A carriage has to tell a slotted optical sensor that it is home. Please design the flag; one per axis, 500 a year.

Datum: the carriage lid's side face is y = 0, outward positive; x from the carriage's centre; z from the axis's mounting face. The flag goes under two M2.5 lid screws at x ±20, z = 69. The lid's face is free from z = 63 to 74.5.

The sensor's slot is 5 wide, centred at y = 5.45, open at the top at z = 53.4 and 9 deep. It is 6.4 long in x and stands at x = 0 when the carriage is home. To switch it, the flag must dip 6 to 8 into the slot; up to 2 has no effect. The carriage travels along x, so everything at sensor height has to pass through the slot. There is no load beyond knocks from hands and tools.

The sensor stands 5.45 outside the lid, so the flag is a Z: a flange on the lid, a step outward at z = 65.5, and a blade down into the slot. In 1.5 mm DC01 it survives a knock and still leaves 1.75 on each side in the slot.

The blade is 50 long for stiffness but ends at z = 52, only 1.4 into the slot, where it does nothing. A tab 14 long goes on to z = 46.5, 6.9 deep, and it alone switches the sensor.

The flange is 60 long and ends at z = 74.5. Its two ears hang down beside the bend, with 1.5 relief between. The blank is laser-cut and formed. The screw holes come within 1 mm of the bend's inner radius and would be pulled oval, so they are drilled after bending. Tumbling takes off the burrs, and zinc plating protects the steel.

The part in CadQuery (millimetres):

```python
"""Flag. y = 0 is the face that lies on the lid. Only the tab reaches the sensor's beam."""

import cadquery as cq

WIDTH = 140
SIDE = WIDTH / 2
LID_T = 1
LID_PLAY = 0.25
LID_Y = SIDE + LID_PLAY + LID_T
LID_SCREW_X = 20
LID_SCREW_Z = 69
FLAG_T, FLAG_R, FLAG_L, FLAG_BLADE_L, FLAG_TAB_L, FLAG_RELIEF = 1.5, 1, 60, 50, 14, 1.5
FLAG_TOP, FLAG_EAR_Z, FLAG_STEP_Z, FLAG_BLADE_Z, FLAG_TAB_Z = 74.5, 63.5, 65.5, 52, 46.5
SENSOR_W = 13.4
BLADE_Y = SIDE + SENSOR_W / 2
BOTH = (1, -1)
LID_HOLE_D = 3.1


def span(u0, u1, v0, v1, depth):
    """A rectangular block between these edges, from y = 0 to -depth."""
    return (
        cq.Workplane("XZ")
        .center((u0 + u1) / 2, (v0 + v1) / 2)
        .rect(abs(u1 - u0), abs(v1 - v0))
        .extrude(depth)
    )


def joggle(out, step_z, low, length):
    """A flag's bent sheet: down the lid from y = 0, out toward -y at step_z, and on down to `low` with its outer face at `out`."""
    t = FLAG_T
    sheet = (
        cq.Workplane("YZ")
        .polyline([(0, FLAG_TOP), (-t, FLAG_TOP), (-t, step_z), (out, step_z), (out, low), (out + t, low), (out + t, step_z - t), (0, step_z - t)])
        .close()
        .extrude(length / 2, both=True)
    )
    for y, z, radius in ((-t, step_z, FLAG_R), (out + t, step_z - t, FLAG_R), (out, step_z, FLAG_R + t), (0, step_z - t, FLAG_R + t)):
        sheet = sheet.edges("|X").edges(cq.selectors.NearestToPointSelector((0, y, z))).fillet(radius)
    return sheet


t, out = FLAG_T, LID_Y - BLADE_Y - FLAG_T / 2
part = joggle(out, FLAG_STEP_Z, FLAG_TAB_Z, FLAG_BLADE_L)
part = part.union(span(-FLAG_L / 2, FLAG_L / 2, FLAG_STEP_Z + FLAG_R + FLAG_RELIEF, FLAG_TOP, t))
for s in BOTH:
    part = part.union(span(s * (FLAG_BLADE_L / 2 + FLAG_RELIEF), s * FLAG_L / 2, FLAG_EAR_Z, FLAG_TOP, t))
for s in BOTH:
    part = part.cut(span(s * FLAG_TAB_L / 2, s * FLAG_L, FLAG_TAB_Z, FLAG_BLADE_Z, -out))
part = part.cut(
    cq.Workplane("XZ")
    .pushPoints([(s * LID_SCREW_X, LID_SCREW_Z) for s in BOTH])
    .circle(LID_HOLE_D / 2)
    .extrude(-out)
)

result = part
```
